This link joins the shoulder and elbow of a 12 kg robot arm. Datum: shoulder axis y, arm along z, x forward.

- Shoulder reducer: 165 mm case, seat at y = −97, 138 mm spigot, sixteen M6 threads on 151 mm. Its input gear reaches y = −129 in grease.
- Elbow reducer at z = 614: seat at y = −80, 94 mm spigot, nine M8 threads on 66 mm.
- Shoulder stop: a fixed 28 mm pad from y = −62 to −75, 106 mm from the axis and 66° below forward. Meet it 2.5° beyond −90° and +155°.
- Carry two M16 stop pads on y = −65, 86 mm from the elbow axis, at −100° and 218° from forward.
- A 28 mm harness runs up the outer (−y) side under a guard with M5 screws at y = −130, z = 266 and 332, entering at x = −6 and −92. A 6 mm air hose runs beside the harness under the guard, in a clip with an M4 screw.
- Peak loads: 1,250 N m at the shoulder, 612 N m at the elbow, 860 N m of twist along z.
- 1,200 a year, and light.

Twist along the length is the load that an open section bears badly, so the beam's middle is a closed box. I cast it in A356 in sand: the volume is too small for a die, and a core makes the hollow.

At mid-length the walls are 8 to 9 mm round an enclosed area of about 4,000 mm². The mean shear is 860,000 / (2 × 4,000 × 8) = 13 MPa. The core stands on two 26 mm prints in the inner side; their holes get thick beads and are bored for 32 mm caps. Local stress there needs a test.

The two pockets nearer the ends are blind but for small drain holes and lie clear of the core, so they save metal without opening the box. A domed hub closes the reducer's grease room. Sixteen screws enter from outside, on seats wide enough for hardened washers: 16 × 13 kN × 0.15 = 31 kN of grip against 16.6 kN at peak torque. The two shoulder dogs are cast on, each with a radial face and a buttress behind it.

The part in build123d (millimetres):

```python
"""Lower arm."""

import functools
import math
from bisect import bisect
from collections import namedtuple
from itertools import accumulate
from build123d import *

Hub = namedtuple("Hub", "u v r")
Cyclo = namedtuple("Cyclo", "d spigot pcd screw hub hub_pcd hub_screw flange_from flange_to length gears")
Facing = namedtuple("Facing", "side level outline stock band", defaults=[4, None])
Boring = namedtuple("Boring", "side level centre d depth cored fit", defaults=[0, False])
Drilling = namedtuple("Drilling", "side level points d depth kind", defaults=["through"])  # through, blind, flat, reamed or sunk
Tapping = namedtuple("Tapping", "side level points d depth through", defaults=[False])
BackFacing = namedtuple("BackFacing", "side level centre d stock")  # a face that looks away from that side, reached through its bore


def polar(r, angle, u=0, v=0):
    return u + r * math.cos(math.radians(angle)), v + r * math.sin(math.radians(angle))


def circle(pcd, count, start=0, centre=(0, 0)):
    return [polar(pcd / 2, start + 360 * k / count, *centre) for k in range(count)]


def grid(us, vs):
    return [(u, v) for u in us for v in vs]


def oblong(u0, u1, v0, v1, r):
    return [(u0, v0, r), (u1, v0, r), (u1, v1, r), (u0, v1, r)]


def disc(d, centre=(0, 0)):
    return [Hub(*centre, d / 2)]


ARM_LENGTH = 614
LIMITS = {"swivel": (-170, 170), "shoulder": (-90, 155), "elbow": (-85, 150), "roll": (-180, 180), "bend": (-135, 135), "twist": (-360, 360)}
DRAFT = 1.5
STOCK = 3
LEAD = 0.5
PITCH = {3: 0.5, 4: 0.7, 5: 0.8, 6: 1, 8: 1.25, 10: 1.5, 12: 1.75, 16: 2}
CLEAR = {3: 3.4, 4: 4.5, 5: 5.5, 6: 6.6, 8: 9, 10: 11, 16: 18}
SINK = {3: 6.5, 4: 8, 5: 10, 6: 11, 8: 15, 10: 18, 16: 34}
HARD_WASHER = {6: (6.4, 12, 1.6), 8: (8.4, 16, 1.6)}  # ISO 7089; they spread 13 and 24 kN of preload to under 180 MPa on aluminium
CONE = 2.24  # ISO 10642 head, in diameters
RV50 = Cyclo(165, 138, 151, 6, 118, 84, 10, 17, 37, 52, 55)  # shoulder: the largest that its hub holds
RV25 = Cyclo(133, 113, 123, 5, 94, 66, 8, 16, 34, 49, 52)  # elbow
END_CAP = (32, 7)  # closes the core holes
CLIP_REACH = 8
CONDUIT = 28
FLOAT_HOSE = 6
STOP_PAD, STOP_STUD, STOP_BOSS, OVERRUN = (28, 13), (16, 18), 34, 2.5  # the stops of shoulder and elbow meet so many degrees beyond the limits
CHEEK_FACE = -62
SHOULDER_R = 89
SHOULDER_SEAT = CHEEK_FACE + 2
SHOULDER_STOP_R, SHOULDER_STOP_ANGLE = 106, -66
ARM_PARTING = -104
BEAM = [(20, -85, 78, -120, -78), (60, -96, 58, -136, -78), (110, -101, 25, -148, -80), (170, -97, 2, -153, -88), (240, -93, -5, -154, -90), (320, -93, -5, -154, -90),
        (400, -91, 1, -151, -88), (480, -85, 17, -142, -83), (550, -70, 41, -128, -78), (605, -55, 53, -110, -78)]
BEAM_ROOM = [(178, -80, -16, -136, -103), (186, -87, -10, -144, -97), (240, -84, -14, -145, -98), (320, -84, -14, -145, -98), (400, -82, -8, -142, -96), (470, -77, 4, -134, -92), (478, -69, -2, -126, -98)]
HUB_INNER, HUB_RIM, DOME_FACE, DOME_R = -65, -117, -140, 66
HUB_SCREW_SEAT, HUB_CONE = -115, -131  # the screws' seats cut scallops into the cone round the dome
HEAD_R, HEAD_FACE, ELBOW_SEAT, HEAD_SCREW_SEAT = 57, -110, -80, -99
ARM_TIP = (0, ARM_LENGTH)
HEAD_CAP, HEAD_CAP_SCREWS = 92, circle(30, 3)
ARM_POCKETS = [(-114, [(-74, 30, 12), (32, 60, 12), (-15, 166, 20), (-74, 166, 20)]), (-106, [(-64, 490, 12), (-6, 490, 12), (10, 551, 12), (-50, 551, 12)])]
POCKET_FILLET = 8
ARM_DRAINS = [(-44, 126), (-22, 120), (-50, 504), (-19, 504)]  # they also hold the casting on the mill
CORE_HOLES, CORE_PRINT, CORE_BEAD, BEAD_FACE = [(-49, 250), (-45, 400)], 26, 54, -84  # beaded and capped, in the inner side
ARM_PAD, GUARD_FRONT, GUARD_BACK, GUARD_TOP, GUARD_SPAN = -155, -6, -92, -191, (250, 348)
GUARD = [(GUARD_FRONT, -118), (GUARD_FRONT, -160), (-34, GUARD_TOP), (-72, GUARD_TOP), (GUARD_BACK, -168), (GUARD_BACK, -118)]  # inside line
GUARD_SCREWS = grid([-130], (266, 332))
ARM_CLIPS, ARM_CLIP_TILT, HOSE_CLIP = [(-51, 268), (-57, 330)], 96, (-74, 299)
DOME_GREASE, DOME_BOSS, DOME_TOP, DOME_HOLES = (-5, -24), 84, DOME_FACE - 2, circle(100, 2, 95)
GAUGE_LUG = (44, -96)  # angle and level of a plugged, blind seat for the zeroing gauge
ELBOW_STOP_R, ELBOW_STOP_ANGLES = 86, (-100, 218)
ELBOW_STOPS = [polar(ELBOW_STOP_R, angle, *ARM_TIP) for angle in ELBOW_STOP_ANGLES]
WAYS = {"X": Vector(1, 0, 0), "Y": Vector(0, 1, 0), "Z": Vector(0, 0, 1)}
PLANES = {"X": Plane.YZ, "Y": Plane.XZ, "Z": Plane.XY}


def way(side):
    return WAYS[side[-1]] * (-1 if side[0] == "-" else 1)


def point(side, level, u=0, v=0):
    return PLANES[side[-1]].from_local_coords((u, v, 0)) + WAYS[side[-1]] * level


def at(side, level, centre=(0, 0), turn=0):
    """A place whose z looks to that side."""
    return Location(Plane(point(side, level, *centre), x_dir=PLANES[side[-1]].x_dir, z_dir=way(side))) * Rot(0, 0, turn)


def shifted(points, centre):
    return [(u + centre[0], v + centre[1], *rest) for u, v, *rest in points]


def tangent(a, b):
    """The straight from circle a to circle b, each (u, v, r), with r negative where the outline is hollow."""
    heading = math.atan2(b[1] - a[1], b[0] - a[0]) - math.asin((b[2] - a[2]) / math.dist(a[:2], b[:2]))
    return [(c[0] + c[2] * math.sin(heading), c[1] - c[2] * math.cos(heading)) for c in (a, b)], heading


def sketch(side, level, outline, inset=0):
    """The face inside an outline of straights and arcs."""
    if len(outline) == 1:
        return Face(Wire.make_circle(outline[0].r - inset, Plane(at("+" + side[-1], level, outline[0][:2]))))
    if sum(a[0] * b[1] - a[1] * b[0] for a, b in zip(outline, outline[1:] + outline[:1])) < 0:
        outline = outline[::-1]
    bare = [(n[0], n[1], n[2] if isinstance(n, Hub) else 0) for n in outline]
    headings = [tangent(a, b)[1] for a, b in zip(bare, bare[1:] + bare[:1])]
    arcs = []
    for k, node in enumerate(outline):
        turn = (headings[k] - headings[k - 1]) % math.tau
        u, v, r = node[0], node[1], node[2] - inset
        if not isinstance(node, Hub):
            turn -= math.tau * (turn > math.pi)
            r = 0 if not node[2] else max(r, 0.5) if turn > 0 else min(-node[2] - inset, -0.5)
            u, v = polar((r + inset) / math.cos(turn / 2), math.degrees(headings[k - 1] + turn / 2) + 90, u, v)
        arcs.append([point(side, level, *polar(r, math.degrees(headings[k - 1] + turn * f) - 90, u, v)) for f in (0, 0.5, 1)])
    edges = []
    for arc, following in zip(arcs, arcs[1:] + arcs[:1]):
        edges += [Edge.make_three_point_arc(*arc)] if (arc[0] - arc[2]).length > 1e-6 else []
        edges.append(Edge.make_line(arc[2], following[0]))
    return Face(Wire(edges))


def prism(axis, start, end, outline, inset=0):
    return Solid.extrude(sketch(axis, start, outline, inset), WAYS[axis[-1]] * (end - start))


def rim(shape, axis, level):
    """The edges that lie at that level."""
    return [e for e in shape.edges() if all(abs((e @ f).dot(WAYS[axis]) - level) < 1e-3 for f in (0, 0.4, 1))]


def drafted(axis, parting, ends, outline, edge=0, inset=0, draft=DRAFT):
    """A cast body that narrows from the parting to one end or two, with its far edges rounded."""
    levels = sorted({parting, *ends})
    solid = Solid.make_loft([sketch(axis, h, outline, inset + abs(h - parting) * math.tan(math.radians(draft))).outer_wire() for h in levels], ruled=True)
    return solid.fillet(edge, [e for h in ends for e in rim(solid, axis, h)]) if edge else solid


def spun(axis, profile, centre=(0, 0)):
    """A body of revolution through corners (radius, level, fillet)."""
    return Solid.revolve(sketch("Y", 0, [(*p, 0)[:3] for p in profile]), 360, Axis.Z).transform_shape(Matrix(at("+" + axis, 0, centre).wrapped.Transformation()))


def rod(axis, start, end, d, centre=(0, 0)):
    return prism(axis, start, end, disc(d, centre))


def section(x, y0, y1, z0, z1, mid, fullness):
    """A full, rounded section across X. Its halves, above and below mid, lean in by twice the draft."""
    y, half, edges = (y0 + y1) / 2, (y1 - y0) / 2, []
    for high, power in zip((z1 - mid, z0 - mid), fullness):
        lean = math.tan(math.radians(2 * DRAFT)) * abs(high)
        turns = [k * math.pi / 400 for k in range(401)]
        rise = [abs(math.sin(t)) ** (2 / power) if 0 < k < 400 else 0 for k, t in enumerate(turns)]
        fine = [Vector(x, y + (half - lean * r) * math.copysign(abs(math.cos(t)) ** (2 / power), math.cos(t)), mid + high * r) for t, r in zip(turns, rise)]
        run = [0, *accumulate((b - a).length for a, b in zip(fine, fine[1:]))]
        spots = [(bisect(run, s := run[-1] * k / 12) - 1, s) for k in range(1, 12)]
        points = [fine[0], *(fine[i] + (fine[i + 1] - fine[i]) * ((s - run[i]) / (run[i + 1] - run[i])) for i, s in spots), fine[-1]]
        ways = [Vector(0, -lean, sign * high).normalized() * (run[-1] / 12) for sign in (1, -1)]
        edges.append(Edge.make_spline(points, ways, parameters=list(range(13)), scale=False))
    return Wire(edges)


def evenly(rows, count):
    """Rows at even steps, on curves that pass through the given ones and never overshoot them."""
    steps = [math.hypot(b[0] - a[0], max(abs(v - u) for u, v in zip(a[1:], b[1:]))) for a, b in zip(rows, rows[1:])]
    rates = [[(v - u) / h for u, v in zip(a, b)] for a, b, h in zip(rows, rows[1:], steps)]
    slopes = [rates[0], *([2 * p * q / (p + q) if p * q > 0 else 0 for p, q in zip(a, b)] for a, b in zip(rates, rates[1:])), rates[-1]]
    for i in range(count):
        s, k = i * sum(steps) / (count - 1), 0
        while k < len(steps) - 1 and s > steps[k]:
            s, k = s - steps[k], k + 1
        t, h = s / steps[k], steps[k]
        yield [(1 + 2 * t) * (1 - t) ** 2 * a + t * (1 - t) ** 2 * h * p + t * t * (3 - 2 * t) * b + t * t * (t - 1) * h * q for a, b, p, q in zip(rows[k], rows[k + 1], slopes[k], slopes[k + 1])]


def flowing(rows, mid, fullness, plane=Plane.XY, count=14):
    """A smooth body along X through rows (x, y0, y1, z0, z1)."""
    return Solid.make_loft([plane * section(*row, mid, fullness) for row in evenly(rows, count)])


def tap_depths(cut):
    """How deep the tap and its drill go."""
    pitch = PITCH[cut.d]
    return (cut.depth + 2 * pitch + 0.2, cut.depth + 3.5 * pitch + 0.5) if cut.through else (cut.depth, cut.depth + 3 * pitch)


def cutters(cut):
    """The solids that one machined feature takes away."""
    if isinstance(cut, Facing):
        return [Solid.extrude(sketch(cut.side, cut.level, cut.outline), way(cut.side) * cut.stock)]
    r, tip = cut.d / 2, math.tan(math.radians(20))
    if isinstance(cut, BackFacing):
        line = [(r, 0), (r, -cut.stock), (0, -cut.stock)]
    elif isinstance(cut, Boring):
        line = ([(r + LEAD, 0), (r, -LEAD)] if cut.fit else [(r, 0)]) + [(r, -cut.depth), (0, -cut.depth)]
    elif isinstance(cut, Tapping):
        core, (tapped, drilled) = r - PITCH[cut.d] / 2, tap_depths(cut)
        line = [(r, 0), (r, -tapped)] + ([(0, -tapped)] if cut.through else [(core, -tapped), (core, -drilled), (0, -drilled - core * tip)])
    else:
        head = next((CONE * d / 2 for d in CLEAR if CLEAR[d] == cut.d), r)
        line = ([(head, 0), (r, r - head)] if cut.kind == "sunk" else [(r, 0)]) + [(r, -cut.depth)]
        line += [(r - 0.1, -cut.depth), (r - 0.1, -cut.depth - 1), (0, -cut.depth - 1 - r * tip)] if cut.kind == "reamed" else [(0, -cut.depth - r * tip * (cut.kind != "flat"))]
    tool = spun("Z", [(0, 0), *line])
    return [tool.moved(at(cut.side, cut.level, p)) for p in getattr(cut, "points", None) or [cut.centre]]


def machined(cuts):
    return [solid for cut in cuts for solid in cutters(cut)]


def sunk_holes(side, level, points, screw, seat, end, washers=False):
    """Counterbored screw holes from level, with the heads' seat and the far face at those levels."""
    sink = HARD_WASHER[screw][1] + 1 if washers else SINK[screw]
    return [Drilling(side, level, points, sink, abs(level - seat), "flat"), Drilling(side, seat, points, CLEAR[screw], abs(seat - end) + 0.5)]


def zero_mark(side, level, p):
    """One of two small holes that line up across a joint at its zero: they tell the motor's turn, and its encoder the rest."""
    return Drilling(side, level, [p], 2, 2.5, "blind")


def pad_threads(side, level, points):
    return Tapping(side, level, points, STOP_STUD[0], STOP_STUD[1] + 3)


def dog(pad_r, pad_angle, sign, root):
    """The outline of a stop dog, for a pad that stands at that angle at the joint's limit: a radial face with a buttress behind it."""
    face = pad_angle + sign * (OVERRUN + math.degrees(math.asin(STOP_PAD[0] / 2 / pad_r)))
    return [(*polar(r, face + sign * angle), 3) for r, angle in ((root, 0), (pad_r + 10, 0), (pad_r + 10, 10), (root, 26))]


def clip_screw(centre, heading, d):
    """Where the screw of a clip stands: to the left of the bundle's heading."""
    return polar(d / 2 + CLIP_REACH, heading + 90, *centre)


ALONG_ARM = Plane((0, 0, 0), x_dir=(0, 0, 1), z_dir=(0, 1, 0))
HUB_SEAT, HUB_ROOF = SHOULDER_SEAT - RV50.flange_to, SHOULDER_SEAT - RV50.gears - 16
ARM_CLIP_SCREWS = [clip_screw(c, ARM_CLIP_TILT + 180, CONDUIT) for c in ARM_CLIPS]
RIM_PLUG = polar(SHOULDER_R + 6, GAUGE_LUG[0])
ARM_CUTS = [
    Facing("+Y", HUB_INNER, disc(2 * SHOULDER_STOP_R + 26), band=46),
    Facing("+Y", HUB_INNER, [Hub(*p, STOP_BOSS / 2 + 6) for p in ELBOW_STOPS]),
    Boring("+Y", HUB_INNER, (0, 0), RV50.d + 1, HUB_INNER - HUB_SEAT, RV50.spigot - 12),
    Boring("+Y", HUB_SEAT, (0, 0), RV50.spigot, 8, RV50.spigot - 14, True),
    Facing("+Y", ELBOW_SEAT + 2, disc(2 * HEAD_R + 20, ARM_TIP)),
    Boring("+Y", ELBOW_SEAT + 2, ARM_TIP, RV25.hub, 2, fit=True),
    *(Facing("+Y", BEAD_FACE, disc(CORE_BEAD + 2, p)) for p in CORE_HOLES),
    *(Boring("+Y", BEAD_FACE, p, END_CAP[0], END_CAP[1], CORE_PRINT - 2, True) for p in CORE_HOLES),
    *sunk_holes("-Y", DOME_FACE, circle(RV50.pcd, 16), RV50.screw, HUB_SCREW_SEAT, HUB_SEAT, washers=True),
    Facing("-Y", HEAD_FACE, disc(HEAD_CAP + 2, ARM_TIP), 20),
    *sunk_holes("-Y", HEAD_FACE, circle(RV25.hub_pcd, 9, 0, ARM_TIP), RV25.hub_screw, HEAD_SCREW_SEAT, ELBOW_SEAT, washers=True),
    Tapping("-Y", HEAD_FACE, shifted(HEAD_CAP_SCREWS, ARM_TIP), 4, 10),
    Facing("-Y", ARM_PAD, oblong(GUARD_BACK - 8, GUARD_FRONT + 8, GUARD_SPAN[0] - 6, GUARD_SPAN[1] + 6, 10)),
    Tapping("-Y", ARM_PAD, ARM_CLIP_SCREWS, 5, 12, True),
    Tapping("-Y", ARM_PAD, [clip_screw(HOSE_CLIP, ARM_CLIP_TILT, FLOAT_HOSE)], 4, 9),
    *(Facing("-Y", GUARD[0][1] + 2, oblong(x, x + 21, GUARD_SPAN[0] - 10, GUARD_SPAN[1] + 10, 10), 42) for x in (GUARD_FRONT, GUARD_BACK - 21))]
ARM_HOLDS = [Drilling("+Y", HUB_INNER, ARM_DRAINS, CLEAR[6], HUB_INNER - ARM_POCKETS[0][0] + 1)]
ARM_JIG = [Tapping("+X", RIM_PLUG[0] + 10, [(GAUGE_LUG[1], RIM_PLUG[1])], 8, 12), Tapping("-Y", DOME_TOP, [DOME_GREASE], 8, HUB_ROOF - DOME_TOP, True),
           Tapping("+X", GUARD_FRONT, GUARD_SCREWS, 5, 16, True), Tapping("-X", GUARD_BACK, GUARD_SCREWS, 5, 16, True),
           pad_threads("+Y", HUB_INNER, ELBOW_STOPS), Drilling("-Y", DOME_FACE, DOME_HOLES, 5, 4, "blind"),
           zero_mark("+X", SHOULDER_R - 0.5, (HUB_INNER - 5, 0)), zero_mark("+Z", ARM_LENGTH + HEAD_R - 0.5, (0, ELBOW_SEAT - 3))]


@functools.cache
def lower_arm_skin():
    with BuildPart() as skin:
        add(flowing(BEAM, ARM_PARTING, (4, 3.6), ALONG_ARM))
        add([drafted("Y", -175, [floor], pocket, POCKET_FILLET, inset=-1) for floor, pocket in ARM_POCKETS], mode=Mode.SUBTRACT)
        add(spun("Y", [(0, HUB_INNER + STOCK), (SHOULDER_R - 1, HUB_INNER + STOCK), (SHOULDER_R, ARM_PARTING), (SHOULDER_R - 1, HUB_RIM, 6), (DOME_R - 0.5, HUB_CONE, 2), (DOME_R - 3, DOME_FACE, 7), (0, DOME_FACE)]))
        add(spun("Y", [(0, ELBOW_SEAT + 5), (HEAD_R - 1, ELBOW_SEAT + 5), (HEAD_R, ARM_PARTING), (HEAD_R - 1, HEAD_FACE - STOCK, 7), (0, HEAD_FACE - STOCK)], ARM_TIP))
        add(drafted("Y", ARM_PARTING, [ARM_PAD - 2, ARM_PARTING + 6], oblong(GUARD_BACK - 3, GUARD_FRONT + 3, *GUARD_SPAN, 8), 4))
        add([drafted("Y", ARM_PARTING, [BEAD_FACE + 2], disc(CORE_BEAD + 2, p), 1.5, draft=5) for p in CORE_HOLES])
        add(drafted("Y", DOME_FACE + 1, [DOME_TOP], disc(DOME_BOSS), 1.5, draft=20))
        for limit, sign in zip(LIMITS["shoulder"], (-1, 1)):
            add(drafted("Y", ARM_PARTING, [ARM_PARTING - 4, HUB_INNER + 2], dog(SHOULDER_STOP_R, SHOULDER_STOP_ANGLE + limit, sign, SHOULDER_R - 5), inset=-0.8))
        add(drafted("Y", ARM_PARTING, [HUB_INNER + 2], disc(STOP_BOSS, ELBOW_STOPS[0])))
        add(drafted("Y", ARM_PARTING, [ARM_PARTING - 1, HUB_INNER + 2], [Hub(*p, STOP_BOSS / 2) for p in (ELBOW_STOPS[1], polar(ELBOW_STOP_R, ELBOW_STOP_ANGLES[1] + 10, *ARM_TIP))]))
        add(drafted("Y", ARM_PARTING, [GAUGE_LUG[1] - 11, GAUGE_LUG[1] + 11], oblong(45, RIM_PLUG[0] + 10, RIM_PLUG[1] - 16, RIM_PLUG[1] + 9, 2), draft=0))
    return skin.part


@functools.cache
def lower_arm_rooms():
    with BuildPart() as rooms:
        add(flowing(BEAM_ROOM, ARM_PARTING - 6, (4, 3.6), ALONG_ARM, 40))
        add([rod("Y", ARM_PARTING - 6, BEAD_FACE + 8, CORE_PRINT, p) for p in CORE_HOLES])
        outer, inner = RV50.d / 2 - 2, RV50.spigot / 2 - 4
        add(spun("Y", [(0, HUB_INNER + 10), (outer, HUB_INNER + 10), (outer - 1, HUB_SEAT + STOCK, 3), (inner, HUB_SEAT + STOCK, 2), (inner - 1, HUB_SEAT - 17, 5), (inner - 6, HUB_ROOF, 4), (0, HUB_ROOF)]))
    return rooms.part


with BuildPart() as arm:
    add(lower_arm_skin())
    add(lower_arm_rooms(), mode=Mode.SUBTRACT)
    add(machined(ARM_CUTS + ARM_HOLDS + ARM_JIG), mode=Mode.SUBTRACT)

result = arm.part
```
